Design the hand lever of an over-centre latch that locks a drone's arm open. The lever pivots at the end of a link and pushes a catch pin on the arm toward the frame.

Origin on the pivot; x along the link, away from the frame; y toward the arm.
- Pivot pin 5.96 mm, between link cheeks 12.7 mm apart, with a 0.5 mm wave washer on one side.
- Catch pin 6.03 mm, at (-24.0, -1.7) when latched, held between cheeks 13.2 mm apart.
- The link is 74 mm long between its pins and swings on the frame at (-74, 0). It has a bridge from x = -16 to -8, its top at y = -6.6. The shut lever rests on it 4 degrees past dead centre. Its end at x = -8 must stop the lever 33 degrees before dead centre.
- From there, the lever must find the catch pin by itself.
- Load 5.3 kN between the pins; up to 100 N by hand.
- Outdoors, often wet. 1,600 a year.

All the working features lie in one side view, so the lever is a 12 mm thick profile, milled from 7075-T6 and anodised. Twelve millimetres leave room for the wave washer in the link and 1.2 mm in all between the catch pin's cheeks.

A 6.1 mm notch sits 24 mm from the 6 mm pivot hole. The neck between them is 11 mm high, so 5.3 kN gives 5,300 / (11 × 12) = 40 MPa. In the pivot hole it bears with 74 MPa. Past dead centre the load, in line with the link's frame pin and the catch pin, passes 2.5 mm below the pivot, so the lever leans on the bridge with 5.3 × 2.5 / 16.4 = 0.8 kN. That bends the neck there by 4.1 N m and adds 4,100 / (12 × 11² / 6) = 17 MPa: 57 MPa in all, where 7075-T6 yields at about 500.

The neck's underside lies 5.5 mm below the pivot. It meets the bridge's far edge at just 4 degrees past centre, so the lever is its own stop. A heel behind it meets the bridge's end at 33 degrees.

Below the notch, a horn reaches 5 mm past its centre. It lands on the catch pin first and leads it in. The handle runs 52 mm out and ends in a small hook for the finger.

CAD program (CadQuery, mm):

```python
"""Latch lever, drawn at dead centre. Latched, it is turned 4 degrees about the pivot, its notch away from the arm."""

import math
import cadquery as cq

LINK_L = 74
LINK_BRIDGE = (58, 66)
LATCH_PIN_D = 6
LEVER_W = 12
LEVER_NOSE = 24
LEVER_NOSE_H = 5.5
LEVER_HUB_R = 6.5
LEVER_AJAR = 33
LEVER_HORN, LEVER_LIP, LEVER_NOTCH, LEVER_HEEL = 5, 2, 6.1, 10  # the lever opens no further than lets its horn land on the catch pin and lead it into the notch


def sin(degrees):
    return math.sin(math.radians(degrees))


def cos(degrees):
    return math.cos(math.radians(degrees))


def tan(degrees):
    return math.tan(math.radians(degrees))


def polar(radius, angle, about=(0, 0)):
    return about[0] + radius * cos(angle), about[1] + radius * sin(angle)


def outline(points):
    """A sketch through corners (x, y) or (x, y, radius)."""
    corners = [p[:2] for p in points]
    sketch = cq.Sketch().polygon(corners + corners[:1])
    for x, y, radius in [p for p in points if len(p) > 2]:
        sketch = sketch.reset().vertices(cq.selectors.NearestToPointSelector((x, y, 0))).fillet(radius)
    return sketch.reset()


def lever_side():
    """Notch and horn toward -x, the handle toward +x, and a heel that meets the link when it is open."""
    a, h, notch, gap = LEVER_NOSE, LEVER_NOSE_H, LEVER_NOTCH / 2, LINK_L - LINK_BRIDGE[1]
    heel = lambda y: polar(math.hypot(gap, y), math.degrees(math.atan2(y, -gap)) + LEVER_AJAR)
    root = (heel(0)[0] + (-h - heel(0)[1]) * -tan(LEVER_AJAR), -h, 2.7)
    side = outline([(0, LEVER_HUB_R, 20), (-8, h, 10), (LEVER_LIP - a, h, 1), (LEVER_LIP - a, 0), (-a, -notch), (-a - LEVER_HORN, -notch, 1), (-a - LEVER_HORN, -h, 1), root, (*heel(-LEVER_HEEL), 1),
                    (6, -LEVER_HEEL - 2, 2), (12, -3.5, 5), (30, -2, 30), (45, -4, 3.2), (47, -9, 1), (52, -8, 1.5), (50, 2, 4), (30, 5, 40), (12, 4.5, 10)])
    return side.push([(-a, 0)]).circle(notch, mode="s").reset()


side = lever_side().push([(0, 0)]).circle(LATCH_PIN_D / 2, mode="s").reset()

result = cq.Workplane("XY").placeSketch(side).extrude(LEVER_W / 2, both=True)
```
